Two suction cups of a bag gripper hang from each of these bars. Posts with split clamps, 36 mm wide and bored 50.8, hold the bar 198 either side of its middle; the cups' holders grip it in the same way, 160 from the middle. Each cup pulls down with up to 250 N, 65 mm to the side of the bar. The whole gripper counts against the robot's payload. With two in each gripper, 600 are needed a year.

The clamps ask for a round bar of 50.8, and a drawn tube of that size needs nothing but sawing. A cup sits 38 mm from a post and bends the bar with at most 250 x 0.038 = 9.5 N m. A 3 mm wall gives 5,090 mm³, so the stress is about 2 MPa. Strength isn't the question: the wall is there to stand the clamps' squeeze.

Each cup also twists the bar with 250 x 0.065 = 16 N m, which the clamps pass on by friction. A round section lets the holders be turned until the cups hang upright.

In 6061 the tube weighs 0.7 kg, where a solid bar would weigh 3. I make it 560 long, which is 64 mm beyond each post.

The part in build123d (millimetres):

```python
"""Cup bar."""

from build123d import *

def half_section(profile):
    """The face of a turned outline (r, z)."""
    return Face(Wire.make_polygon([(r, 0, z) for r, z in profile]))


def sleeve(bore, d, z0, z1):
    return [(bore / 2, z0), (d / 2, z0), (d / 2, z1), (bore / 2, z1)]


BAR_D = 50.8
BAR_WALL = 3
BAR_LENGTH = 560
profile = sleeve(BAR_D - 2 * BAR_WALL, BAR_D, -BAR_LENGTH / 2, BAR_LENGTH / 2)

with BuildPart() as piece:
    revolve(half_section(profile), Axis.Z)

result = piece.part
```
